- Carries a spraying drone's batteries on top and its tank and pump below.
- Datum: the tray's centre, x forward, y sideways.
- Rails: two 16 mm tubes across the drone at x = ±68, with M4 holes at y = ±51. Their end fittings stand up beside the tray from y = ±124 outward.
- Batteries: two packs of 210 x 75 mm, 6 kg together, lying flat side by side over the rails and held by 25 mm straps.
- Battery stops: M4 screws at x = ±115, y = ±102.
- Tank and pump, 16 kg when filled: M5 bolts at x = ±146, y = 0 and ±62.
- Cable ties along the front and rear edges.
- Landings at 3 g; rain and spray residue.
- The works doesn't cut carbon fibre. 300 a year.

At 300 a year a flat sheet, drilled and routed, beats anything that needs a mould. Phenolic laminate is light and doesn't corrode under spray.

The rails' fittings limit the width: 240 mm leaves 4 mm on each side. A length of 310 mm leaves 6 mm of sheet outside the tank bolts' holes.

Fourteen slots, 16 mm wide, let straps through at many places and save weight. They also set the weakest section. At 3 g half the tank's load, 235 N, hangs 58 mm outside the line at x = 88, where seven slots leave 128 mm of the 5 mm sheet. That makes 26 MPa, about a quarter of the 100 MPa or so that this laminate bears in bending. The ends of the slots and the bolt holes raise the stress locally, so the tray still needs a proof load.

Stiffness sets the thickness. In level flight 78 N hangs 78 mm outside each rail. At a modulus of 7 GPa the ends of a 3 mm tray would sag about 14 mm, and three times that at 3 g, so the tank would bounce under the drone; the stress at 3 g would be 71 MPa, which is high for this laminate. The 5 mm sheet sags 3 mm in flight and 9 mm at 3 g, for about 180 g more weight.

The rail screws are M4 x 30, to reach through sheet, rail and lock nut. They are countersunk, so the packs lie flat over their heads. Eight 3.4 mm holes take cable ties, and the corners are rounded to 14 mm.

The part in CadQuery (millimetres):

```python
"""Battery tray."""

import cadquery as cq

M3_CLEAR = 3.4
M4_CLEAR = 4.5
M5_CLEAR = 5.5
M4_SINK = 9.2
LEG_X = 68
TRAY = (310, 240)
TRAY_T = 5  # for stiffness: the tank hangs 78 mm outside the rails
TRAY_SCREW_Y = 51
SLOT_W, SLOT_PITCH, SLOT_X, END_SLOT_X = 16, 34, (80, 126), (50, 103)
TANK_HOLES = [(s * 146, y) for s in (1, -1) for y in (-62, 0, 62)]
TIE_HOLES = [(s * 134, row * SLOT_PITCH / 2) for s in (1, -1) for row in (-3, -1, 1, 3)]
STOP_X = 121
STOP_SCREW = (-6, 102)
TRAY_SCREWS = [(sx * LEG_X, sy * TRAY_SCREW_Y) for sx in (1, -1) for sy in (1, -1)]
TRAY_SLOTS = [(s * (start + end) / 2, row * SLOT_PITCH, end - start) for row in range(-3, 4) for start, end in [END_SLOT_X if abs(row) == 3 else SLOT_X] for s in (1, -1)]
STOP_SCREWS = [(sx * (STOP_X + STOP_SCREW[0]), sy * STOP_SCREW[1]) for sx in (1, -1) for sy in (1, -1)]

tray = (
    cq.Workplane("XY")
    .box(*TRAY, TRAY_T, centered=(True, True, False))
    .edges("|Z")
    .fillet(14)
    .faces(">Z")
    .workplane(origin=(0, 0, TRAY_T))
)
for x, y, length in TRAY_SLOTS:
    tray = tray.pushPoints([(x, y)]).slot2D(length, SLOT_W).cutThruAll()

result = (
    tray.pushPoints(STOP_SCREWS)
    .hole(M4_CLEAR)
    .pushPoints(TANK_HOLES)
    .hole(M5_CLEAR)
    .pushPoints(TIE_HOLES)
    .hole(M3_CLEAR)
    .pushPoints(TRAY_SCREWS)
    .cskHole(M4_CLEAR, M4_SINK, 90)  # the packs lie flat over these heads
)
```
